A small motor in a robot's wrist fork drives a belt, and the belt has to be tensioned. Design the piece that carries the motor on the casting. Datum is the motor's axis, with +x pointing away from the driven wheel. The motor has a 60 mm square flange, a 50 mm pilot 3 mm high, and four M4 clearance holes on a 70 mm circle; its body hangs through a window in the casting. The casting offers M4 threads at (−44, ±22) and (38, 0) on one flat seat. The pocket's wall curves round the rear with a 41 mm radius about (5, 0), and two 9 mm bosses stand at (38, ±24). Stay 2 mm clear of both in every position. The belt wheel begins 12 mm above the seat. Give 3 mm of adjustment. The belt pulls on the motor with up to 100 N. 1,000 a year.

Everything here lies in one plane, so a flat plate does it: 4 mm mild steel, cut by laser and zinc plated. The motor's pilot sits in a 50.3 mm hole. Its screws come from the motor's side into M4 threads in the plate, so no nuts stand up towards the belt.

Three slots run along the belt's direction and let the plate slide 1.5 mm each way, and the screws' play in them adds 0.25 mm. Three M4 screws clamp far harder than the 100 N belt pull. Their heads end 8 mm above the seat, 4 mm below the belt wheel.

The pocket shapes the rear. The plate is 60 mm wide at the motor, but narrows at x = 29.5, because the two bosses begin at x = 33.5. Only a tongue runs on to the rear screw, ending at x = 41.5. A closed slot there would need a further 3 mm or so of metal, which would meet the wall when the plate is slid back. That slot is therefore open at its end. Even so, with the screws' play the plate can go back 1.75 mm, and the corners of a tongue that ended at x = 42 would then come within 1.8 mm of the wall, not the 2 mm asked for. Half a millimetre shorter, the tongue stays 2.3 mm clear.

The model, in build123d:

```python
"""Bend motor plate."""

import math
from collections import namedtuple
from build123d import *

UP = (0, 0, 1)
STOCK = 3  # machining allowance on castings
LEAD = 0.5  # lead-in chamfer
PITCH = {3: 0.5, 4: 0.7, 5: 0.8, 6: 1, 8: 1.25, 10: 1.5, 12: 1.5, 25: 1.5}
CLEAR = {3: 3.4, 4: 4.5, 5: 5.5, 6: 6.6, 8: 9, 10: 11, 16: 18}
RING_LEAD = 2
RING_LEAD_ANGLE = 30
Facing = namedtuple("Facing", "on size inner height", defaults=(0, STOCK + 1))  # size: a diameter, or width and height
Bore = namedtuple("Bore", "on d depth cored start fit funnel", defaults=(0, True, False))
Holes = namedtuple("Holes", "on points kind d depth through sink passage", defaults=(False, None, 0))  # kind: drill, ream, tap or spot; passage: how deep the tap drill goes on
FACING_CORNER = 10


def polar(radius, angle):
    return radius * math.cos(math.radians(angle)), radius * math.sin(math.radians(angle))


def ring(pcd, count, first=0):
    return [polar(pcd / 2, first + k * 360 / count) for k in range(count)]


def corners(width, height, x=0, y=0):
    return [(x + i * width / 2, y + j * height / 2) for i, j in ((1, 1), (-1, 1), (-1, -1), (1, -1))]


def spots(on, points, lift=0):
    return [on.location * Pos(x, y, lift) for x, y in points]


Motor = namedtuple("Motor", "frame flange stator brake length cap pilot pilot_high pcd screw shaft shaft_long")
MOTOR_60 = Motor(60, 6, 54, 82, 100, 52, 50, 3, 70, 4, 11, 24)
MOTOR_PLATE_THICK, SLOT_TRAVEL = 4, 3
ROLL_PLATE_SLOTS = corners(82, 18, 0, -13)
BEND_PLATE_SLOTS = [(-44, 22), (-44, -22), (38, 0)]


def polygon(on, points):
    """A sketch through (x, y) corners; a third number rounds that corner."""
    with BuildSketch(on) as drawn:
        Polygon(*[p[:2] for p in points], align=None)
        for x, y, radius in (p for p in points if len(p) == 3):
            fillet(drawn.vertices().sort_by_distance((x, y, 0))[0], radius)
    return drawn.sketch


def oblong(on, width, height, radius=0, at=((0, 0),)):
    with BuildSketch(on) as drawn, Locations(*at):
        RectangleRounded(width, height, radius) if radius else Rectangle(width, height)
    return drawn.sketch


def discs(on, d, at=((0, 0),)):
    with BuildSketch(on) as drawn, Locations(*at):
        Circle(d / 2)
    return drawn.sketch


def pilot_drill(holes):
    """The drill that goes first, and how deep its full diameter goes."""
    if holes.kind == "tap":
        return round(holes.d - PITCH[holes.d] + 0.01, 1), holes.passage or holes.depth + (2.5 if holes.through else 3) * PITCH[holes.d]
    if holes.kind == "ream":
        return holes.d - 0.2, holes.depth + 1
    return holes.d, holes.depth + 0.5 * holes.through


def hole_profile(holes):
    d, deep = pilot_drill(holes)
    sink_d, sink_deep = holes.sink or (holes.d, 0)
    line = [(0, 1), (sink_d / 2, 1)] + ([(sink_d / 2, -sink_deep), (holes.d / 2, -sink_deep)] if holes.sink else [])
    if d != holes.d:
        full = deep - 0.25 if holes.through else holes.depth
        line += [(holes.d / 2, -full), (d / 2, -full)]
    return line + [(d / 2, -deep), (0, -deep - (holes.kind != "spot") * d / 2 * math.tan(math.radians(20)))]


def cutter_path(cut):
    """The solids that one machined feature takes away."""
    if isinstance(cut, Holes):
        profile, places = hole_profile(cut), spots(cut.on, cut.points)
    elif isinstance(cut, Bore):
        r, top = cut.d / 2, -cut.start
        deep, slope = (RING_LEAD, math.tan(math.radians(RING_LEAD_ANGLE))) if cut.funnel else (LEAD, 1)
        mouth = [(r, top - deep), (r + (deep + 0.2) * slope, top + 0.2)] if cut.fit else [(r, top + 0.2)]
        profile, places = [(0, -cut.depth), (r, -cut.depth), *mouth, (0, top + 0.2)], [cut.on.location]
    elif isinstance(cut.size, tuple):
        return [extrude(oblong(cut.on, *cut.size, FACING_CORNER), cut.height, mode=Mode.PRIVATE)]
    else:  # a negative inner diameter is a boss that stays
        boss, r = max(-cut.inner, 0) / 2, cut.size / 2
        profile, places = [(boss, 0), (r, 0), (r, cut.height), (boss, cut.height)], [cut.on.location]
    tool = revolve(polygon(Plane.XZ, profile), Axis.Z, mode=Mode.PRIVATE)
    return [place * tool for place in places]


def machine(cuts):
    """Takes faces, then bores, then holes out of the piece that is being built."""
    for kind in (Facing, Bore, Holes):
        if tools := [tool for cut in cuts if isinstance(cut, kind) for tool in cutter_path(cut)]:
            add(tools, mode=Mode.SUBTRACT)


Plate = namedtuple("Plate", "outline thick holes slots slot_angle taps", defaults=((), 0, ()))


def tapped(thick, d, points):
    return Holes(Plane.XY.offset(thick), points, "tap", d, thick, True)


ROLL_PLATE = Plate([(48, -30, 6), (48, 4, 6), (30, 8, 3), (30, 29.5, 5), (-30, 29.5, 5), (-30, 8, 3), (-48, 4, 6), (-48, -30, 6)], MOTOR_PLATE_THICK, [(MOTOR_60.pilot + 0.3, [(0, 0)])],
                   ROLL_PLATE_SLOTS, 90, [tapped(MOTOR_PLATE_THICK, MOTOR_60.screw, ring(MOTOR_60.pcd, 4, 45))])
BEND_PLATE_EDGE = [(-52, 30, 5), (29.5, 30, 5), (29.5, 11, 3), (41.5, 7, 2), (41.5, CLEAR[4] / 2, 0.5), (34, CLEAR[4] / 2, 2)]  # its third slot is open, to clear the pocket's wall
BEND_PLATE = Plate([(x, -y, r) for x, y, r in BEND_PLATE_EDGE] + BEND_PLATE_EDGE[::-1], MOTOR_PLATE_THICK, ROLL_PLATE.holes,
                   BEND_PLATE_SLOTS[:2], 0, ROLL_PLATE.taps)
sizes = BEND_PLATE

with BuildPart() as piece:
    extrude(polygon(Plane.XY, sizes.outline), sizes.thick, UP)
    for d, points in sizes.holes:
        extrude(discs(Plane.XY, d, points), sizes.thick, mode=Mode.SUBTRACT)
    if sizes.slots:
        with BuildSketch(), Locations(*sizes.slots):
            SlotCenterToCenter(SLOT_TRAVEL, CLEAR[4], sizes.slot_angle)
        extrude(amount=sizes.thick, mode=Mode.SUBTRACT)
    machine(sizes.taps)

result = piece.part
```
